Close the back of a vending kiosk's base, which holds a fridge and power supplies that need air. Datum: the kiosk's middle x = 0, the floor z = 0.

- Posts at either side have their inner faces at x = ±835. The welded frame may stray by about 1 mm a side.
- Each post has M5 threads in its inner face at z = 260, 560 and 900, 20 mm in from the kiosk's rear surface.
- The sill's top is at z = 115; the posts run into it with an inner radius of 60 mm. The next panel starts at z = 1,000.
- A rail 40 mm square runs from post to post behind the panel, at z = 958 to 998 and 4 mm in from the rear surface.
- Two fans, 120 mm square with M4 threads 105 mm apart, sit inside at x = ±600, z = 800. Air also needs a way through near the floor.
- No opening may be wider than 8 mm.
- No screws for the posts may show from behind.
- Indoors, wiped and sometimes kicked. 120 a year.

Hidden screws mean that the panel must be held from inside, by its edges. Each side therefore has a 32 mm flange folded inward, with three 5.5 mm holes that face the post.

The panel is 1,668 mm wide over the flanges. That leaves 1 mm to each post, or 0 to 2 mm when the frame has strayed, and shims fill it at the screws. The flanges run from z = 200, above the curved corners, where the flat sheet is rounded to 55 mm, up to z = 950, 8 mm under the rail. Top and bottom edges keep 1 mm from their neighbours, and the rounded corners about 4 mm.

It is 1.5 mm DC01, cut by laser, folded and powder coated. The outer edges are brushed round by hand first, as people handle them.

To stand kicks, the panel needs both its long edges backed. The rail backs the upper one, but a flat lower edge would run free for over 1.6 m. As a beam between the flanges, the whole sheet, if flat, has only 883 x 1.5³ / 12 = 248 mm⁴ and would give 18 mm at 10 N, so a kick would drive the edge in over the sill and drag at the flanges. The lower edge is therefore folded inward over the sill, 40 mm deep and 1,500 mm long. Nothing holds the fold's ends at the curved corners, so it bears on the floor pan inside. This is 2 mm steel, screwed to the frame, and its edge runs behind the whole fold, 42 mm in from the rear surface. The fold meets the pan at its lower bend, which is rounded to 4 mm outside and presses the fold down onto the sill. The panel's edge can then give 42 - 40 = 2 mm and, at the bend, up to 4 - (4² - 2.5²)^0.5 = 0.9 mm more, so 2.9 mm in all, which also leaves room for a frame that has strayed. A kick of 1,000 N on 100 mm of the edge puts 10 N/mm on the fold, which as a strut would buckle only at 3.14² x 210,000 x 1.5³ / 12 / 40² = 364 N/mm.

Air passes four fields of eight slots, two behind the fans and two at z = 260. The slots are 90 x 6 mm, under the 8 mm allowed. The fans' screw holes lie just outside their fields. Since everything is cut in one laser job, the grilles cost no extra part.

The part in CadQuery (millimetres):

```python
"""Lower rear panel."""

import cadquery as cq

SHEET = 1.5
CLEAR = {3: 3.4, 4: 4.5, 5: 5.5, 6: 6.6, 8: 9}
UP = (0, 0, 1)
BACK = (0, 1, 0)
SIDES = (-1, 1)
WIDTH = 1750
BOTTOM, DECK, CORNER_R = 75, 1000, 100
TUBE = 40
OUT_X = WIDTH / 2
IN_X = OUT_X - TUBE
FLOOR = BOTTOM + TUBE
LOW_SCREWS = (260, 560, 900)
PANEL_FLANGE = 32
PANEL_PLAY = 1  # between a panel and each post, shimmed at the screws
PANEL_X = IN_X - PANEL_PLAY
SILL_FOLD = (1500, 40)  # length and depth; a kick presses it against the floor pan, 2 further in
FAN_X = (-600, 600)
FAN_Z = 800
FAN_HOLES = 105


def corners(size, centre=(0, 0)):
    return [(centre[0] + i * size[0] / 2, centre[1] + j * size[1] / 2) for i in SIDES for j in SIDES]


def flange(middle, length, inward, rise, height, t):
    """A flange folded up from a plate that ends one outside radius, two thicknesses, inside the line through middle."""
    r = 2 * t
    normal = cq.Vector(*inward).cross(cq.Vector(*rise))
    return (
        cq.Workplane(cq.Plane(origin=middle, xDir=inward, normal=normal))
        .moveTo(0, height)
        .lineTo(0, r)
        .tangentArcPoint((r, 0), relative=False)
        .lineTo(r + 1, 0)
        .lineTo(r + 1, t)
        .lineTo(r, t)
        .threePointArc((r - (r - t) * 0.5**0.5, r - (r - t) * 0.5**0.5), (t, r))
        .lineTo(t, height)
        .close()
        .extrude(length / 2, both=True)
    )


x, low, r = PANEL_X - 2 * SHEET, FLOOR + 1, CORNER_R - TUBE - 2 - 2 * SHEET
bottom = low + 2 * SHEET
panel = (
    cq.Workplane("XY", origin=(0, 0, bottom))
    .box(2 * x, SHEET, DECK - 1 - bottom, centered=(True, False, False))
    .edges("|Y")
    .edges("<Z")
    .fillet(r)
)

slots = [(u, z + 12 * (k - 3.5)) for u in FAN_X for z in (FAN_Z, 260) for k in range(8)]
panel = panel.cut(cq.Workplane("XZ").pushPoints(slots).slot2D(90, 6).extrude(-SHEET))

panel = panel.union(flange((0, 0, low), SILL_FOLD[0], UP, BACK, SILL_FOLD[1], SHEET))

# The flanges by which the panel is screwed between two posts.
z0, z1 = 200, 950
for s in SIDES:
    panel = panel.union(flange((s * PANEL_X, 0, (z0 + z1) / 2), z1 - z0, (-s, 0, 0), BACK, PANEL_FLANGE, SHEET))
panel = panel.cut(
    cq.Workplane("YZ")
    .pushPoints([(TUBE / 2, z) for z in LOW_SCREWS])
    .circle(CLEAR[5] / 2)
    .extrude(OUT_X, both=True)
)

fan_screws = [p for x0 in FAN_X for p in corners((FAN_HOLES, FAN_HOLES), (x0, FAN_Z))]
panel = panel.cut(cq.Workplane("XZ").pushPoints(fan_screws).circle(CLEAR[4] / 2).extrude(-SHEET))

result = panel
```
